A magazine disc for 24 tools is stepped by a driver with two rollers. Each half turn of the driver must move the disc one station of 15° and then hold it still. Design the part that the driver works on. It also holds the disc's own carrying rollers.

- Driver: axis 305 mm from the disc's and, with the disc at a station, 160° anticlockwise from a carrying roller as seen from the driver's side; two Ø30 x 14 rollers, 0.6 mm off its face and opposite each other, 39.81 mm from the driver's axis.
- Rest: the disc stays locked while the driver is within 7.5° of its station.
- Carrying rollers: six, Ø52, with Ø20 studs, equally spaced. They run round a fixed track of Ø396 with about 0.1 mm of play.
- Loads: twelve tools on one side put 678 N·m on the disc. With drag and inertia the driver then takes up to 141 N·m, so 141/0.0398 = 3.5 kN on a driver roller. Disc, pots and tools weigh about 512 kg, which one carrying roller may take alone.
- Room: 17 mm between the driver's face and the aluminium disc.
- Greased monthly; fine chips.
- 300 a year.

A roller touches a slot along a line 13.5 mm long. With 3.5 kN the contact pressure is √(3,500 x 115,400/(π x 15 x 13.5)) = 800 MPa. At rest a roller bears on a tooth's rounded head instead: 678/0.305 = 2.2 kN, on a combined radius of 15 x 24.76/(15 + 24.76) = 9.34 mm, gives 800 MPa too. Mild steel would start to yield at about 1.67 x 235 = 390 MPa, so the ring is wear steel of 450 HB. It arrives hard and needs no heat treatment that could warp it. The blank is laser-cut; slots and roller seats are milled in one set-up, which keeps them true to each other.

- The 24 slots are 30.1 mm wide, for 0.1 mm of play, and end 2 mm beyond the rollers' deepest point.
- Each tooth's head is rounded to 24.76 mm about the driver's axis: 39.81 less half a slot. At rest both rollers embrace one tooth and run along these arcs without moving the disc.
- Six lugs reach inward with Ø20 seats at a radius of 224.08 mm, which leaves 0.08 mm at the track. At 15.88 mm thick they see 5,020/(20 x 15.88) = 16 MPa on average.
- Twelve M8 screws, sunk below the surface, and two dowels sit in the teeth.

The model, in build123d:

```python
"""Geneva ring, about the disc's axis.

z runs from the driver toward the aluminium disc: the driver's face is at z = 93, and the ring reaches from 94.12 to the disc at 110.
One carrying roller lies on the x axis; the driver's axis then lies at -160 degrees.
"""

from functools import cache
from math import cos, radians, sin, tan
from build123d import *

UP = (0, 0, 1)
RIGHT = (1, 0, 0)
BACK = (0, 1, 0)
ORIGIN, CUT = (0, 0, 0), Mode.SUBTRACT


def polar(r, angle, centre=(0, 0)):
    return centre[0] + r * cos(radians(angle)), centre[1] + r * sin(radians(angle))


def bolt_circle(d, count, start=0, centre=(0, 0)):
    return [polar(d / 2, start + 360 * k / count, centre) for k in range(count)]


CLEARANCE = {3: 3.4, 4: 4.5, 5: 5.5, 6: 6.6, 8: 9, 10: 11, 12: 13.5, 16: 17.5}
CAP_HEAD = {3: (5.5, 2.5), 4: (7, 3), 5: (8.5, 4), 6: (10, 5), 8: (13, 6), 10: (16, 8), 12: (18, 10), 16: (24, 14)}  # head, key
M8_SUNK = 9  # depth that sinks an M8 cap screw's head 1 mm below the surface
THICK_PLATE = 15.88
TRACK_RING = (182, 198)
TRACK_PLAY = 0.08
POTS = 24
STATION = 360 / POTS
DISC_Y = (110, 131)
GENEVA_Y, GENEVA_BORE_R, GENEVA_R, GENEVA_LUG, SLOT_PLAY = DISC_Y[0] - THICK_PLATE, 228, 312, (TRACK_RING[1] + 3, 24), 0.1  # lug: inner end, half width
DISC_ROLLER, DISC_LUG_ANGLES = (52, 24, 20, 40), range(0, 360, 60)  # roller diameter and width, stud diameter and length
DISC_ROLLERS = [polar(TRACK_RING[1] + DISC_ROLLER[0] / 2 + TRACK_PLAY, a) for a in DISC_LUG_ANGLES]
INDEX_DISTANCE, INDEX_ANGLE = 305, 160
CRANK_R, INDEX_ROLLER = INDEX_DISTANCE * sin(radians(STATION / 2)), (30, 14, 12, 25)
GENEVA_START, GENEVA_HALF = STATION / 2 - INDEX_ANGLE, (INDEX_ROLLER[0] + SLOT_PLAY) / 2
INDEX_DWELL, TOOTH_HEAD_R = STATION / 2, CRANK_R - GENEVA_HALF
TOOTH_REACH = TOOTH_HEAD_R * tan(radians(INDEX_DWELL))  # from the head's corner to each end of its arc
TOOTH_HEAD = (INDEX_DISTANCE * (cos(radians(STATION / 2)) - 1) + TOOTH_REACH, GENEVA_HALF)
TOOTH_TIP, TOOTH_TIP_R, SLOT_FLARE = polar(TOOTH_REACH + 1.1, 2 * INDEX_DWELL, TOOTH_HEAD), 4, 45  # it falls away before the leaving roller
GENEVA_FLANK = [(-CRANK_R - 2 - GENEVA_HALF, GENEVA_HALF, 10), (*TOOTH_HEAD, TOOTH_HEAD_R), (*TOOTH_TIP, TOOTH_TIP_R), (*polar(30, SLOT_FLARE, TOOTH_TIP), 0)]
GENEVA_SLOT = [(u, side * v, radius) for side in (1, -1) for u, v, radius in GENEVA_FLANK[::side]]  # corners and their radii
GENEVA_SCREWS, GENEVA_DOWELS = (bolt_circle(560, count, GENEVA_START + side * STATION / 2) for count, side in ((POTS // 2, -1), (2, 1)))  # in the teeth


def facing(at, way):
    """A place whose z axis points this way."""
    return Plane(at, x_dir=RIGHT if abs(way[0]) < 1e-6 else BACK if abs(way[1]) < 1e-6 else UP, z_dir=way).location


def facings(points, way):
    """Places at these points; way is one for all, or a list with one for each."""
    return Locations(*map(facing, points, way if isinstance(way, list) else [way] * len(points)))


def on_z(z, points, centre=(0, 0)):
    return [(centre[0] + x, centre[1] + y, z) for x, y in points]


def panel(u, v, radius=0, mode=Mode.ADD):
    with Locations((sum(u) / 2, sum(v) / 2)):
        if radius:
            RectangleRounded(u[1] - u[0], v[1] - v[0], radius, mode=mode)
        else:
            Rectangle(u[1] - u[0], v[1] - v[0], mode=mode)


def outline(*points, mode=Mode.ADD):
    turning = sum(a[0] * b[1] - b[0] * a[1] for a, b in zip(points, points[1:] + points[:1]))
    Polygon(*(points if turning > 0 else points[::-1]), align=None, mode=mode)


def bosses(points, way, d, length, mode=Mode.ADD):
    with facings(points, way):
        Cylinder(d / 2, length, align=(Align.CENTER, Align.CENTER, Align.MIN), mode=mode)


def holes(points, way, d, depth):
    bosses(points, way, d, depth, CUT)


def turned(profile, points=(ORIGIN,), way=UP, mode=Mode.ADD):
    """Revolves (radius, height) corners, with an edge radius as third number, about an axis at each point."""
    with BuildPart(mode=Mode.PRIVATE) as round_body:
        with BuildSketch(Plane.XZ) as section:
            outline(*[p[:2] for p in profile])
            for r, z, radius in (p for p in profile if len(p) == 3):
                fillet(section.vertices().sort_by_distance((r, z, 0))[0], radius)
        revolve(axis=Axis.Z)
    with facings(points, way):
        add(round_body.part, mode=mode)


def steps(start, *lengths, bore=0, lead=0, edge=0):
    """The profile of a stepped round: (diameter, end) after (diameter, end), with a lead-in at both ends and a chamfer on each shoulder's edge."""
    profile = []
    for d, end in lengths:
        profile += [(d / 2, profile[-1][1] if profile else start), (d / 2, end)]
    (r0, z0), (r1, z1) = profile[0], profile[-1]
    for k in range(len(profile) - 3, 0, -2):
        (before, z), (after, _) = profile[k:k + 2]
        if edge and after - before >= 2 * edge:
            profile[k + 1:k + 2] = [(after - edge, z), (after, z + edge)]
        elif edge and before - after >= 2 * edge:
            profile[k:k + 1] = [(before, z - edge), (before - edge, z)]
    if lead:
        profile = [(r0 - lead, z0), (r0, z0 + lead), *profile[1:-1], (r1, z1 - lead), (r1 - lead, z1)]
    return [(bore / 2, z0), *profile, (bore / 2, z1)]


def counterbored(points, way, d, depth, sunk):
    turned(steps(0, (CAP_HEAD[d][0] + 1, sunk), (CLEARANCE[d], depth)), points, way, CUT)


@cache
def make_geneva_ring():  # hard steel for the driver's rollers; the disc's rollers stand in its reamed lugs
    lug, half = GENEVA_LUG
    with BuildPart() as ring:
        with BuildSketch(mode=Mode.PRIVATE) as slot:
            outline(*[corner[:2] for corner in GENEVA_SLOT])
            for u, v, radius in GENEVA_SLOT:
                if radius:
                    fillet(slot.vertices().sort_by_distance((u, v, 0))[0], radius)
        with BuildSketch(mode=Mode.PRIVATE) as opening:
            Circle(GENEVA_BORE_R)
            with PolarLocations(0, len(DISC_LUG_ANGLES)):
                panel((lug, GENEVA_R), (-half, half), mode=CUT)
            fillet(opening.vertices(), 10)
        with BuildSketch(Plane.XY.offset(GENEVA_Y)):
            Circle(GENEVA_R)
            add(opening.sketch, mode=CUT)
            with PolarLocations(INDEX_DISTANCE, POTS, GENEVA_START):
                add(slot.sketch, mode=CUT)
        extrude(amount=THICK_PLATE)
        holes(on_z(GENEVA_Y, DISC_ROLLERS), UP, DISC_ROLLER[2], THICK_PLATE)
        holes(on_z(GENEVA_Y, GENEVA_DOWELS), UP, 8, THICK_PLATE)
        counterbored(on_z(GENEVA_Y, GENEVA_SCREWS), UP, 8, THICK_PLATE, M8_SUNK)
    return ring.part


result = make_geneva_ring()
```
